- Tube that holds a soft 600 ml sealant pack, 46 to 49 mm across and about 340 mm long, while a piston presses it out.
- Datum: the tube's rear end. With the piston drawn back, its nose stands 35 mm ahead of the datum, and the pack must fit in front of it.
- The piston has thin lips, 51.6 mm across when free, that must be sprung about 0.3 mm a side. It enters from the rear.
- A threaded aluminium collar goes on each end: bore 53.6 mm, 14 mm long, starting 2.5 mm from the end. The first 3 mm is a thin skirt that can be rolled inward.
- Peak pressure 1.5 MPa. The collars pull outward with 3,000 N.
- Sealant, rain and knocks; as light as possible.
- 50,000 a year.

Pressure asks little of the wall. With a 51 mm bore, which springs the 51.6 mm lips as wanted, a 1.5 mm wall sees 25 MPa. I take 6061-T6 tube, 54 mm outside and drawn to size, so that the bore needs no machining. At 381 mm long it leaves 346 mm for the pack and weighs about 250 g.

Each end is turned to a 53.7 mm seat, a 0.1 mm press fit for the collar. A groove, 3 mm wide and 52.7 mm across, takes the rolled skirt. Its outer wall bears the 3,000 N at about 36 MPa, and the 0.85 mm left under it carries 22 MPa along the tube and at most about 45 MPa round it.

The bore opens to 52.2 mm at both ends, wider than the free lips, so the piston slides in without catching. Anodising comes last, after all turning.

CAD program (OpenSCAD, mm):

```openscad
// Barrel. Each end has a seat and a groove for its collar, and a lead-in for the piston's lips.
// The origin is at the middle of the tube's length, on its axis. The ends are alike, at z = -190.5 and 190.5, and either can be the rear

$fn = 96;

BARREL_D = 54;
BARREL_L = 381;
BORE = 51;  // takes 600 ml foil packs
SEAT_D = 53.7;
SEAT_L = 17;
LEAD_IN = 0.6;
GROOVE_D = 52.7;
GROOVE_AT = 2.5;
GROOVE_W = 3;

end = BARREL_L / 2;
bore = BORE / 2;
seat = SEAT_D / 2;
groove = GROOVE_D / 2;

// [radius, distance from the end]
half = [
    [BARREL_D / 2, SEAT_L + 1],
    [seat, SEAT_L],
    [seat, GROOVE_AT + GROOVE_W],
    [groove, GROOVE_AT + GROOVE_W],
    [groove, GROOVE_AT],
    [seat, GROOVE_AT],
    [seat, 0],
    [bore + LEAD_IN, 0],
    [bore, 2 * LEAD_IN]
];

module barrel() {
    rotate_extrude()
        polygon(concat(
            [for (p = half) [p[0], end - p[1]]],
            [for (i = [len(half) - 1 : -1 : 0]) [half[i][0], half[i][1] - end]]
        ));
}

barrel();
```
